So that a tilting chromatography column stays put upright, upside down and at steps between, a disc that turns with it has to catch a sprung pin on the fixed post behind. The disc sits on a 316L shaft, on a seat 31.9 mm across and 10 mm long with a 42 mm shoulder in front, and its rear face runs against the 33 mm rim of an acetal bush; the pin is 9.94 mm across, lies 64 mm from the shaft's axis and reaches 5 mm forward of the disc's rear face, and between steps its tip slides on that face. A push on the handle of the locked column brings 27 N m, or 420 N at the pin; the parts are wiped with 70% ethanol and splashed with salt buffer, and 100 columns a year are built.

The column needs fixed positions, so I put eight holes on the 64 mm radius, one every 45°. The disc is turned from 316L, which welds to the shaft and withstands the salt. The weld runs round the shoulder in front, since a bead at the rear would foul the bush. The holes are drilled short and then milled flat to depth, because a drill's 118° point would run 3.1 mm deeper.

The holes are 10.4 mm wide, 0.46 mm more than the pin, so that it drops in without searching. The price is that the locked column can rock by 0.2° either way. They are 6 mm deep, which leaves 1 mm beyond the pin's tip. With the disc 10 mm thick, a 4 mm floor remains and the front stays smooth to wipe.

At 420 N the pin presses on the side of a hole with 420/(9.94 × 4.5) = 9 MPa, so the steel needs no hardening for strength.

An outside diameter of 155 mm leaves 8.3 mm of metal beyond each hole, and the pin always has flat face under it between steps. The outer edges are chamfered 0.5 mm.

The part in build123d (millimetres):

```python
"""Index disc."""

from build123d import *

DISC_D = 155
DISC_T = 10
SEAT_D = 32
INDEX_R, INDEX_N, INDEX_D, INDEX_DEPTH = 64, 8, 10.4, 6
EDGE = 0.5
CUT = Mode.SUBTRACT


class Round(BasePartObject):
    """A cylinder or ring of diameter d on the z axis, from z0 up to z1."""

    def __init__(self, d, z0, z1, bore=0, mode=Mode.ADD):
        with BuildPart() as p:
            with BuildSketch(Plane.XY.offset(z0)):
                Circle(d / 2)
                if bore:
                    Circle(bore / 2, mode=CUT)
            extrude(amount=z1 - z0)
        super().__init__(p.part, mode=mode)


def rims(p, d, *heights):
    """The round edges of diameter d at these heights."""
    return [e for e in p.edges().filter_by(GeomType.CIRCLE) if abs(2 * e.radius - d) < 0.001 and any(abs(e.arc_center.Z - z) < 0.001 for z in heights)]


with BuildPart() as p:
    Round(DISC_D, 0, DISC_T, SEAT_D)
    chamfer(rims(p, DISC_D, 0, DISC_T) + rims(p, SEAT_D, DISC_T), EDGE)
    with PolarLocations(INDEX_R, INDEX_N):
        Hole(INDEX_D / 2, INDEX_DEPTH)

result = p.part
```
